Please design the moving plate of a six-legged motion platform. It carries a 500 kg payload frame on its upper face, which must be flat and, outside the middle 100 mm, broken only by payload bolts.

Datum: plate centre, x to the right.
- Payload: six M8 on a 354 mm circle, first at 30°; eight M6 on 250 mm, first at 15°.
- Below: three steel doublers, repeated every 120°. The first spans x ±123, y −150 to −264. It pulls at nine M5 points: (0, −254), (±112, −222), (±112, −194), (±75, −169), (±28, −162). Its 5 mm dowels stand up 4.2 mm at (±60, −252) and (±60, −202). One M8 payload bolt passes through it, by a 9 mm hole at (0, −177).

Expect up to 1.4 kN on one M5 point and a stress swing of 150 MPa between the legs; both are estimates. Indoor use, 150 a year.

The plate has to spread leg loads from below and stay plain on top. I laser-cut it from 7.94 mm S355. Nothing is welded to it, but the 150 MPa swing still works on steel with bolt, dowel and thread holes. Plate with holes stands about 90 MPa for two million swings, so at 150 MPa it lasts 2,000,000 × (90/150)³, or some 430,000. Each plate must be replaced after 170,000 full swings, which keeps a margin of 1.35 on stress. Strain gauges on the first plate must show the true swing, and the count is then worked out anew from it, with the same margin. Only if no swing passes 0.737 × 90 / 1.35, or 49 MPa, may a plate stay for good.

The outline is a hexagon of 340 mm side. Its flats lie 294 mm from the centre, 30 mm beyond the doublers. There is a 60 mm opening in the middle.

The M5 holes are blind and flat-bottomed, 7.1 mm deep with 5.9 mm of thread. That leaves 0.8 mm of steel under the payload face.

Four dowels in four tight holes would fight each other. One gets a 5 mm hole. The one across from it gets a slot 6 mm long that points at the first, so it only sets the turn. The other two have 5.5 mm holes. All are 5 mm deep, for dowels that stand up 4.2.

Payload holes are 9 and 6.6 mm with broken edges. Paint protects the plate; the doublers' seats stay bare.

CAD program (build123d, mm):

```python
"""Top plate."""

import math
from build123d import *

HEAD_OUT, HEAD_GAP, HEAD_DROP = 227, 121, 73  # joints at the legs' upper ends: from the centre, within a pair, below the plate
CUP_LEAN = 15
EDGE, EDGE_BREAK = 0.5, 0.3  # chamfer of the plate's edges; broken edge of a payload hole
PITCH = {4: 0.7, 5: 0.8, 6: 1.0, 10: 1.0, 12: 1.75, 20: 1.5}
TOP_SIDE, TOP_T, TOP_CORNER, TOP_OPENING = 340, 7.94, 10, 60  # 5/16 inch plate
PAYLOAD_RINGS = [(9, 354, 6, 30), (6.6, 250, 8, 15)]  # hole, circle, count, first angle
DOWEL_D = 5
DOWEL_SLOT_L, DOWEL_ROOM_D = 6, 5.5  # of two dowels that locate a screwed piece, the second goes into a slot that points at the first; any others have room
DOUBLER_T = 9.53
DOUBLER_SCREW = 5
DOUBLER_SCREWS_HALF = [(0, -27), (112, 5), (112, 33), (75, 58), (28, 65)]
TOP_THREAD, TOP_DRILLED = 5.9, 7.1  # blind and flat-bottomed, so that the plate's face stays plain
CUP_PCD = 58
CUP_PCD_SHIFT = 2
CUP_DOWEL_ANGLE = 60
LONG_DOWEL_DEPTH = 5
LOW = (Align.CENTER, Align.CENTER, Align.MIN)
Z = Vector(0, 0, 1)


def ring(d, count, first=0):
    """Points on a circle."""
    return [(d / 2 * math.cos(math.radians(a)), d / 2 * math.sin(math.radians(a))) for a in (first + 360 / count * k for k in range(count))]


def mirrored(points):
    """The points, and back along their images across x = 0."""
    return points + [(-x, y) for x, y in points[::-1] if x]


CUP_HOLES = [(x + CUP_PCD_SHIFT, y) for x, y in ring(CUP_PCD, 6, 30)]
CUP_DOWELS = [(x + CUP_PCD_SHIFT, side * y) for x, y in ring(CUP_PCD, 1, CUP_DOWEL_ANGLE) for side in (-1, 1)]
CUP_AT = HEAD_GAP / 2 - (HEAD_DROP - DOUBLER_T) * math.tan(math.radians(CUP_LEAN))
DOUBLER_SEATS, DOUBLER_CUP_HOLES, DOUBLER_DOWELS = (mirrored([(CUP_AT + x, y) for x, y in points]) for points in ([(CUP_PCD_SHIFT, 0)], CUP_HOLES, CUP_DOWELS))
DOUBLER_HOLES = mirrored(DOUBLER_SCREWS_HALF)
DOUBLERS = [Rot(0, 0, 120 * k) * Pos(0, -HEAD_OUT) for k in range(3)]
TOP_DOWELS, TOP_DOWEL_ROOMS, TOP_DOWEL_SLOTS, TOP_TAPS = ([tuple((frame * Pos(p)).position)[:2] for frame in DOUBLERS for p in points]
                                                          for points in (DOUBLER_DOWELS[:1], DOUBLER_DOWELS[1:3], DOUBLER_DOWELS[3:], DOUBLER_HOLES))


def drilled(d, depth, thread=None):
    """A blind hole down from z = 0 with the drill's point; a tapped one is drilled three pitches past its thread."""
    r = (d - PITCH[d]) / 2 if thread else d / 2
    bottom = depth + 3 * PITCH[d] if thread else depth
    points = [(0, 0), (d / 2, 0), (d / 2, -depth), *([(r, -depth), (r, -bottom)] if thread else []), (0, -bottom - r * math.tan(math.radians(20)))]
    return Solid.revolve(Face(Wire.make_polygon([(x, 0, z) for x, z in points])), 360, Axis.Z)


def dowel_slot(point, first, depth):
    """A blind slot down from z = 0, milled from a drilled hole at that point; it points at the first dowel."""
    slot = Plane((*point, 0), Vector(first) - Vector(point), Z) * SlotOverall(DOWEL_SLOT_L, DOWEL_D).face()
    return Solid.extrude(slot, -Z * depth) + Pos(point) * drilled(DOWEL_D - 0.2, depth)


slots = [dowel_slot(point, first, LONG_DOWEL_DEPTH).mirror(Plane.XY) for point, first in zip(TOP_DOWEL_SLOTS, TOP_DOWELS)]
with BuildPart() as plate:
    with BuildSketch() as outline:
        RegularPolygon(TOP_SIDE, 6)
        fillet(outline.vertices(), TOP_CORNER)
        Circle(TOP_OPENING / 2, mode=Mode.SUBTRACT)
    extrude(amount=TOP_T)
    chamfer(plate.edges().filter_by(Plane.XY), EDGE)
    for d, circle, count, first in PAYLOAD_RINGS:
        with PolarLocations(circle / 2, count, first), Locations(Pos(0, 0, TOP_T), Rot(180, 0, 0)):
            CounterSinkHole(d / 2, d / 2 + EDGE_BREAK, counter_sink_angle=90)
    for d, points in ((DOWEL_D, TOP_DOWELS), (DOWEL_ROOM_D, TOP_DOWEL_ROOMS)):
        with Locations(*points):
            add(drilled(d, LONG_DOWEL_DEPTH), rotation=(180, 0, 0), mode=Mode.SUBTRACT)
    add(slots, mode=Mode.SUBTRACT)
    with Locations(*TOP_TAPS):
        Cylinder((DOUBLER_SCREW - PITCH[DOUBLER_SCREW]) / 2, TOP_DRILLED, align=LOW, mode=Mode.SUBTRACT)
        Cylinder(DOUBLER_SCREW / 2, TOP_THREAD, align=LOW, mode=Mode.SUBTRACT)

result = plate.part
```
